This part clamps a dispensing pump onto a reagent bottle by hand, and still lets the pump be turned afterwards to face the label. Take the bottle's rim as height zero.

- Bottle neck: GL45 thread, 45 x 4 mm; the shoulder begins 24 mm below the rim.
- Pump: a flange 42 mm across lies on the rim. Its top is at 2.3 mm at the edge and slopes up to 2.7 mm at a round hub, 37.2 mm across, which continues upward.
- The pump's housing starts at 5.5 mm and must not rub.

Users tighten it with about 1.2 N m, often in wet gloves. It meets splashes of 20% hydrochloric acid and ethanol, and steam at 121 °C. We need 20,000 a year.

The ring has to pull the flange down yet leave the hub free, so it is a threaded skirt with an inward lip. The lip's hole is 37.6 mm, 0.2 mm clear of the hub all round, and its underside follows the flange's slope. Tightening gives about 1200 / (0.2 × 45) = 133 N, or 0.5 MPa on the flange.

Moulded PP stands the acid and the steam, and at this volume an unscrewing core for the thread pays.

The skirt reaches 18 mm below the rim, which gives about four turns of thread and stays 6 mm off the shoulder. The top ends at 5 mm, half a millimetre under the housing. Outside it is 54 mm across, with 48 grooves 0.7 mm deep for wet gloves. They run out at the top and lean with the drafted wall, so the cavity releases them.

The model, in build123d:

```python
"""Bottle ring."""

from build123d import *

DRAFT = 1
PLAY = 0.2
GL45 = 45
RING_D, RING_LOW, RING_TOP, RING_GROOVES = 54, -18, 5, 48
FLANGE_D = 42
FLANGE_H = 2.3
FLANGE_SLOPE = 0.4
HUB_D = 37.2
CUT = Mode.SUBTRACT


def upright(reach=0):
    """Sketch plane (radius, height) about an upright axis."""
    return Plane.XZ.offset(reach)


def sketch(plane, *corners):
    """A face through corners (u, v), or (u, v, radius) where they are rounded."""
    with BuildSketch(plane) as face:
        Polygon(*[c[:2] for c in corners], align=None)
        for u, v, radius in (c for c in corners if len(c) == 3):
            fillet(face.vertices().sort_by_distance((u, v, 0))[0], radius)
    return face.sketch


def spin(*corners, on=upright(), mode=Mode.ADD):
    """Revolves a half section."""
    return revolve(sketch(on, *corners), Axis(on.origin, on.y_dir), mode=mode)


r, bore, hole = RING_D / 2, GL45 / 2, HUB_D / 2 + PLAY
with BuildPart(mode=Mode.PRIVATE) as groove:
    spin((0, 0), (1.2, 0, 1.1), (1.2, 24), (0, 24))
with BuildPart() as p:
    spin((bore + 0.8, RING_LOW), (r, RING_LOW, 1.2), (r - 0.4, RING_TOP), (hole, RING_TOP), (hole, FLANGE_H + FLANGE_SLOPE),
         (HUB_D / 2 + 0.4, FLANGE_H + FLANGE_SLOPE), (FLANGE_D / 2, FLANGE_H), (bore, FLANGE_H), (bore, RING_LOW + 0.8))
    with PolarLocations(r + 0.45, RING_GROOVES, 180 / RING_GROOVES), Locations(Location((0, 0, RING_LOW + 2.5), (0, -DRAFT, 0))):
        add(groove.part, mode=CUT)

result = p.part
```
